We need the piece that carries a pressure gauge's plastic housing on its inlet tube. Take its mid-plane as datum.

The nickel alloy tube is 12 mm across here, with a 12.7 mm shoulder 3 mm to the port side for the piece to seat against. The housing is two half shells, seated at radius 29.5. Each is pulled inward by an M3 screw on the mid-plane, at 90° and 270°, whose tip reaches radius 22.5. Inside each half runs a rib on the mid-plane: its tip is 1.04 mm wide at radius 27.6, and both flanks widen outward at 10°. The rib must stop the housing rocking.

There is free room to 4 mm on the port side and 5.5 mm on the other. A hand may push sideways with 150 N, 74 mm from the datum. Keep it below 85 g. Indoor air, 0 to 50 °C; 10,000 a year.

A weld holds the piece on the tube without play. It also has to hold threads and stay stiff, so it is 304L, turned from bar: 59 mm across and 6 mm thick. The 12.05 mm bore slides over the tube up to its shoulder.

The rim's groove has the rib's 10° flanks but is 0.02 mm narrower on each side, so the screws wedge the rib tight. Its floor is at radius 27.2, 0.4 mm below the rib's tip, so the flanks seat first. The M3 holes are tapped 8 mm deep and drilled 10 mm.

Four 17.5 mm holes save about 46 g and leave some 73 g. The webs between them are 6.5 mm wide. The push puts 150 x 74 / 57 = 195 N on each side of the rim. If two webs take it all, 195 x 18.5 mm / 42 mm³ gives about 86 MPa at the worst place, 10 mm from the axis, which 304L bears. The holes lie between the screws, clear of the threads.

The part in build123d (millimetres):

```python
"""Collar. Welded on the tube, it carries the shell clear of the capsule; the groove in its rim keeps the shell from rocking."""

from math import cos, radians, sin, tan
from build123d import *

DOWN = (Align.CENTER, Align.CENTER, Align.MAX)


def polar(radius, angle):
    return radius * cos(radians(angle)), radius * sin(radians(angle))


SHELL_R = 32.5
RIB_R = 27.6
RIB_TIP = 1
RIB_FLANK = 10
EDGE = 0.4  # chamfer on the rim's outer edge, port side (-z)
COLLAR_STEP = 12
STEP_PLAY = 0.05
COLLAR_D, COLLAR_T, COLLAR_TAP, COLLAR_DRILL, COLLAR_GROOVE_R = 59, 6, 8, 10, 27.2
COLLAR_HOLE, COLLAR_HOLES = 17.5, [polar(17, a) for a in range(45, 360, 90)]


def revolved(section, arc=360, rounds=()):
    """A section turned about z; rounds are (corner, radius)."""
    with BuildPart(mode=Mode.PRIVATE) as body:
        with BuildSketch(Plane.XZ) as sketch:
            Polygon(*section, align=None)
            for corner, radius in rounds:
                fillet(sketch.vertices().sort_by_distance(corner)[0], radius)
        revolve(axis=Axis.Z, revolution_arc=arc)
    return body.part


def rib_half_width(radius):
    return RIB_TIP / 2 + (radius - RIB_R) * tan(radians(RIB_FLANK))


def wedge(inner, outer, grow=0):
    """Section of the shell's rib and of the collar's groove, about z = 0."""
    return [(r, side * (rib_half_width(r) + grow)) for r, side in ((inner, -1), (outer, -1), (outer, 1), (inner, 1))]


with BuildPart() as collar:
    Cylinder(COLLAR_D / 2, COLLAR_T)
    chamfer(collar.edges().filter_by(GeomType.CIRCLE).sort_by(Axis.Z)[0], EDGE)
    add(revolved(wedge(COLLAR_GROOVE_R, SHELL_R)), mode=Mode.SUBTRACT)
    Hole((COLLAR_STEP + STEP_PLAY) / 2)
    with Locations(*COLLAR_HOLES):
        Hole(COLLAR_HOLE / 2)
    with Locations(*[Plane((0, side * COLLAR_D / 2, 0), z_dir=(0, side, 0)) for side in (1, -1)]):
        Cylinder(3 / 2, COLLAR_TAP, align=DOWN, mode=Mode.SUBTRACT)  # M3
        Cylinder(2.5 / 2, COLLAR_DRILL, align=DOWN, mode=Mode.SUBTRACT)

result = collar.part
```
